A saw's motor hangs on a hinge, and a slotted steel quadrant fixed to it sets the belt's tension. We need the post to which that quadrant is clamped.

The post stands on a cast-iron plate 12 mm thick, which has a through thread M12. The quadrant's near face is 115 mm from the plate. The quadrant is 8 mm thick, and its slot is 12.5 mm wide. A clamping lever with a stud M12 x 30 goes through the slot into the post.

Up to 350 N act sideways at the quadrant. The lever is worked often, and undoing it must not unscrew the post. There is no room for a spanner beside the plate, but a bar can reach in from the side. Make it for 300 saws a year, one each.

The post is turned from 25 mm C45 bar, which also forms the shoulder that seats on the plate. At the foot is an M12 stud, 14 mm long, so it stands out only 2 mm behind the plate. An undercut to 9.4 mm lets the shoulder seat fully.

The side load makes 350 N x 0.115 m = 40 Nm at the foot. To keep the whole shoulder pressed to the plate, the stud needs about 10 kN of preload. That is 150 MPa in the undercut and takes some 25 Nm of tightening. A cross hole of 8 mm, 40 mm from the plate, takes a tommy bar for this. Tightened well, the post stays put when the lever is undone.

The outer end has an M12 thread 30 mm deep. The lever's stud enters 22 mm, so it clamps the quadrant before it reaches the bottom.

The part in FreeCAD (millimetres):

```python
"""Quadrant post.

It stands along z. The plate lies from z = 80 to 92, and the shoulder seats on it at z = 92.
"""

import FreeCAD as App
import Part
from FreeCAD import Vector

RELIEF = {8: 6, 10: 7.7, 12: 9.4, 20: 16.4}  # thread undercuts, DIN 76
CARRIER_Y = (78, 92)
QUADRANT_Y = 207
DOWN = Vector(0, 0, -1)
RIGHT = Vector(1, 0, 0)


def drill(shape, point, way, d, depth):
    return shape.cut(Part.makeCylinder(d / 2, depth, point, way))


def blind(shape, point, way, d, depth):
    """Feature: a hole that ends in the drill's point."""
    shape = drill(shape, point, way, d, depth)
    return shape.cut(Part.makeCone(d / 2, 0, 0.3 * d, point + way * depth, way))


def revolved(profile):
    """Feature: the profile (r, z) turned about z."""
    points = [Vector(r, 0, z) for r, z in profile]
    section = Part.Face(Part.makePolygon(points + points[:1]))
    return section.revolve(Vector(0, 0, 0), Vector(0, 0, 1), 360)


def stepped(start, steps, lead=0.5):
    """Feature: a shaft along z from start, in steps of (diameter, end), with a lead-in at both ends."""
    rim, z = [], start
    for d, end in steps:
        rim += [(d / 2, z), (d / 2, end)]
        z = end
    first, last = rim[0][0], rim[-1][0]
    return revolved([(0, start), (first - lead, start), (first, start + lead), *rim[1:-1], (last, z - lead), (last - lead, z), (0, z)])


def make_quadrant_post():
    back = CARRIER_Y[1]
    p = stepped(back - 14, [(12, back - 2), (RELIEF[12], back), (25, QUADRANT_Y)])
    p = blind(p, Vector(0, 0, QUADRANT_Y), DOWN, 12, 30)
    p = drill(p, Vector(-15, 0, back + 40), RIGHT, 8, 30)  # for a tommy bar
    return p


result = make_quadrant_post()
Part.show(result)
```
